A cord bends the fingertip of a prosthetic finger. I need the small part that ends the cord and lets a technician set its length, or tie it again, with the tip's shell off. The tip turns about 1° for each 0.1 mm of cord.

Everything counts from the end face of the fingertip's plastic tang. A hole tapped M2 × 0.4 goes 4.9 mm deep into it. Two strands of 0.8 mm braid come up the tang's palm side, 2.55 mm from the hole's axis, and pull with up to 43 N each.

Above the face, the closed shell leaves a room 5.5 mm high and 5.2 mm wide. It reaches 4 mm from the hole's axis toward the back, and 2.9 mm toward the palm in the middle, where the strands enter, but 1.8 mm beside them. The setting must not drift as the finger works. Four per hand make 2000 a year, under a glove and near sweat.

A screw with a slotted head does both jobs. The strands lie across the head in its slot and are knotted behind it, so the cord itself keeps the screw from turning. It can then only be set in half turns. Each lifts the head 0.2 mm and bends the tip about 2°, which is fine enough.

The head is 3.6 mm across and 2.2 mm high. Its slot is 1 mm wide for the 0.8 mm braid and 1.4 mm deep, which leaves 0.8 mm of metal beneath. The two strands lie one on the other, 1.6 mm high, so the upper one stands 0.2 mm out of the slot; its own pull holds it down.

The M2 shank is 4.5 mm long. I set it with the head 1 mm clear of the tang, so that it can go both ways; 3.5 mm of thread then stay engaged. The head's top stands 3.2 mm above the tang, in a room of 5.5 mm.

With the head clear of the tang, the shank alone bears the strands' off-centre pull. Two times 43 N at 2.55 mm make 219 N mm, which is 650 MPa on the thread's 1.51 mm core, and the direct push adds 48 MPa. Stainless 303 yields at about 240 MPa annealed and 400 MPa cold drawn, so a screw of 303 would bend toward the palm. I make it of stainless 17-4PH, aged to condition H1025, which yields at 1000 MPa. The harder condition H900 cracks more easily under a lasting pull near salt sweat. How long its thread and the plastic round it last under repeated pinches must still be tested before it is released.

It is turned and threaded from 17-4PH bar, which stands the little sweat that passes the glove, then slotted, aged at 550 °C and tumbled so that no burr cuts the braid.

CAD program (FreeCAD, mm):

```python
"""Tendon adjuster. The tendon's knotted ends lie in its slot and keep it from turning; backed out by half a turn, it bends the tip 2 degrees.
Stainless 17-4PH, aged to H1025, as the strands' off-centre pull bends the shank.
z = 0 is the underside of the head, which is set 1 mm above the tang's end face; the shank points to -z."""

import FreeCAD as App
import Part
from FreeCAD import Vector

ADJUSTER_L = 4.5
ADJUSTER_SLOT = 1
ADJUSTER_HEAD = (3.6, 2.2, 1.4)

across, high, deep = ADJUSTER_HEAD
corners = [(0, -ADJUSTER_L), (0.75, -ADJUSTER_L), (1, 0.25 - ADJUSTER_L), (1, 0), (across / 2, 0), (across / 2, high), (0, high)]
profile = Part.Face(Part.makePolygon([Vector(x, 0, z) for x, z in corners + corners[:1]]))
adjuster = profile.revolve(Vector(0, 0, 0), Vector(0, 0, 1), 360)
slot = Part.makeBox(ADJUSTER_SLOT, 2 * across, 2 * deep, Vector(-ADJUSTER_SLOT / 2, -across, high - deep))

result = adjuster.cut(slot)
Part.show(result)
```
